Each lift motor of the drone stands on a round seat on top of a carbon tube, 20 by 20 mm with its corners rounded to 2.5, that we don't want to drill. Your part ties seat and motor down to the tube.

The motor's four M4 screws come from below, on a 45 mm circle, at 45° to the tube. So they stand in two pairs, one pair 15.9 ahead of the motor's axis and one 15.9 behind it, each screw 15.9 to the side of the tube's centre line. The seat's flat underside lies on the tube's top. The seat is 68 across.

Thrust pulls up with 104 N at most, and torque peaks at 3 N m about the motor's axis. Warm cooling air flows past. Use one piece for each pair of screws: eight per aircraft, 1,200 a year.

The tube can't be drilled, so the load has to go round it. A strap passes under the tube and comes up on both sides, with a flange at each end for a screw.

It is 1 mm 5052-H32, laser-cut 12 wide and folded four times. This alloy takes a bend radius of one thickness, which lets the strap lie close to the tube. Inside it measures 20.1 across and 20.05 deep, room for a thin film of glue. Bare aluminium corrodes against carbon in damp air, so a ply of 25 g/m² glass cloth goes into the glue wherever strap and tube meet. It is about 0.03 thick, and the gap is 0.05 on each side and underneath.

Each screw carries 26 N. Its lever to the strap's leg is 5.4 mm, so the flange sees about 70 MPa, against a yield near 190. Between them, the two straps on a motor resist its torque with about 94 N sideways against the tube's flanks.

The flanges reach 21.5 from the middle. That leaves 3.5 mm of metal outside the 4.2 holes and keeps the holes clear of the bends.

CAD program (CadQuery, mm):

```python
"""Motor strap. Two are bonded round the spine, the carbon tube, under each motor, whose screws draw the seat down on them.

It is drawn upside down: the flanges' faces at z = 0 lie against the seat, and the tube runs along x.
"""

import math
import cadquery as cq

SIDES = (1, -1)
PLAY = 0.1
SPINE = 20
SHEET = 1
MOTOR_STRAP = (12, 43)
LIFT_BOLTS = 45


def cos(angle):
    return math.cos(math.radians(angle))


SPINE_HALF = (SPINE + PLAY) / 2
SPINE_TOP = SPINE + PLAY / 2
STRAP_BOLTS, STRAP_HOLE = [s * LIFT_BOLTS / 2 * cos(45) for s in SIDES], 4.2

strap = (
    cq.Workplane("YZ")
    .polyline([
        (0, SPINE_TOP),
        (SPINE_HALF, SPINE_TOP),
        (SPINE_HALF, 0),
        (MOTOR_STRAP[1] / 2, 0),
        (MOTOR_STRAP[1] / 2, SHEET),
        (SPINE_HALF + SHEET, SHEET),
        (SPINE_HALF + SHEET, SPINE_TOP + SHEET),
        (0, SPINE_TOP + SHEET),
    ])
    .mirrorY()
    .extrude(MOTOR_STRAP[0] / 2, both=True)
)

# The sheet is bent to one thickness of radius.
strap = strap.edges("|X exc (<Z or >Z or <Y or >Y)").fillet(SHEET)
strap = strap.edges("(|X and (<Z or >Z)) exc (<Y or >Y)").fillet(2 * SHEET)

holes = (
    cq.Workplane("XY", origin=(0, 0, -1))
    .pushPoints([(0, y) for y in STRAP_BOLTS])
    .circle(STRAP_HOLE / 2)
    .extrude(SHEET + 2)
)

result = strap.cut(holes)
```
